- Side member at the front of a tracked vehicle's welded chassis. It ties two cross tubes together and carries a post.
- Datum: rear face of the front cross tube. The second cross tube's front face is 332.5 mm behind it. Both tubes are 50 mm square and level with each other.
- The post is 50 mm square. It stands on top, centred 200 mm from the datum and over the member's middle line.
- The post presses down with up to 8 kN when the robot arm above it brakes hard.
- Wet grass and mud outside.
- 20 a year.

The post's load decides the section. Taking the ends as hinged, which is the safe side, the moment is 8 x 0.2 x 0.1325 / 0.3325 = 0.64 kN m. A 50 x 50 x 3 tube has a section modulus of about 7.9 cm³, so it sees 81 MPa; S235 yields at 235.

The 50 mm width also matches the post, so the side walls line up and the load passes from wall to wall. The 3 mm wall takes an ordinary fillet weld on the flats. The tubes' edges are rounded to 5 mm, so under the post's two sides, and along the member's top and bottom at both ends, there is a groove instead, which the weld must fill flush.

It is sawn square at both ends to 332.5 mm, with no notching, because its side walls meet flat faces and the weld fills the grooves at top and bottom. Welding shuts the tube, so a 5 mm hole halfway along the underside lets the hot air out. Facing down, it does not collect rain.

The model, in FreeCAD:

```python
"""Front rail."""

import FreeCAD as App
import Part
from FreeCAD import Vector

WHEEL_PITCH = 275
FRONT_WHEEL_Y = -720
SQUARE_W, SQUARE_H, SQUARE_WALL, SQUARE_R = 50, 50, 3, 5
SPROCKET_Y = FRONT_WHEEL_Y + 2.5 * WHEEL_PITCH
FRONT_BAR_Y = -690
OUTRIGGER_Y = SPROCKET_Y - WHEEL_PITCH
LENGTH = OUTRIGGER_Y - FRONT_BAR_Y - SQUARE_W


def rounded_bar(w, h, r, length):
    bar = Part.makeBox(length, w, h, Vector(0, -w / 2, -h / 2))
    return bar.makeFillet(r, [e for e in bar.Edges if e.BoundBox.XLength > length / 2])


def tube(w, h, wall, r, length):
    outside = rounded_bar(w, h, r, length)
    inside = rounded_bar(w - 2 * wall, h - 2 * wall, r - wall, length)
    return outside.cut(inside)


def vent(x):
    """Lets the air out of a tube that is welded shut."""
    return Part.makeCylinder(5 / 2, SQUARE_WALL + 2, Vector(x, 0, -SQUARE_H / 2 - 1))


result = tube(SQUARE_W, SQUARE_H, SQUARE_WALL, SQUARE_R, LENGTH).cut(vent(LENGTH / 2))
Part.show(result)
```
